A mecanum wheel rolls on a ring of small free rollers set at an angle. This part is the tread of one such roller. Each robot has 60, so 300 are needed a year.

- The wheel must roll like a disc of 76 mm radius.
- It has 15 rollers, whose axes pass 66.5 mm from the wheel's axis, tilted 45° to it. Each must hand over to the next without a gap.
- The tread sits on a brass tube, 8 mm outside and 49.5 mm long, and must never slip or come off.
- The tube's ends run against metal tabs; the tread must not rub there.
- One wheel may carry 300 N on a hard floor.
- It runs on clinic floors and must leave no marks.

Seen from the side, the wheel has to look round, so the tread is a barrel. It is 19 mm across in the middle: 2 x (76 − 66.5). At its ends, 23.5 mm out, the axis lies 68.5 mm from the wheel's centre, which calls for a radius of about 7.5 mm. I make the ends 14.6 mm across and join them by one arc of 127 mm radius.

A length of 47 mm covers about 28° of the wheel. The rollers stand 24° apart, so the next one touches down before the last lifts off. It also leaves 1.25 mm of bare tube at each end, clear of the tabs.

Hard, non-marking natural rubber is pressed and cured straight onto the brass, because a glued sleeve could creep under side load. The rubber is 5.5 mm thick in the middle and 3.3 mm at the ends. The mould parts along the axis, where a barrel releases by itself. At 300 a year that simple mould pays.

The model, in CadQuery:

```python
"""Roller."""

import cadquery as cq

WHEEL_R = 76
ROLLER_R = 66.5
ROLLER_L = 47
ROLLER_END_D = 14.6
ROLLER_CORE = (6.2, 8, 49.5)


def roller_profile():
    """A rubber tread, vulcanised on its core. The barrel's arc keeps the wheel's outline round."""
    bore, end, half = ROLLER_CORE[1] / 2, ROLLER_END_D / 2, ROLLER_L / 2
    crown = WHEEL_R - ROLLER_R - end
    return (
        cq.Workplane("XZ")
        .moveTo(bore, -half)
        .lineTo(end, -half)
        .threePointArc((end + crown, 0), (end, half))
        .lineTo(bore, half)
        .close()
    )


roller = roller_profile().revolve(360, (0, 0, 0), (0, 1, 0))

result = roller
```
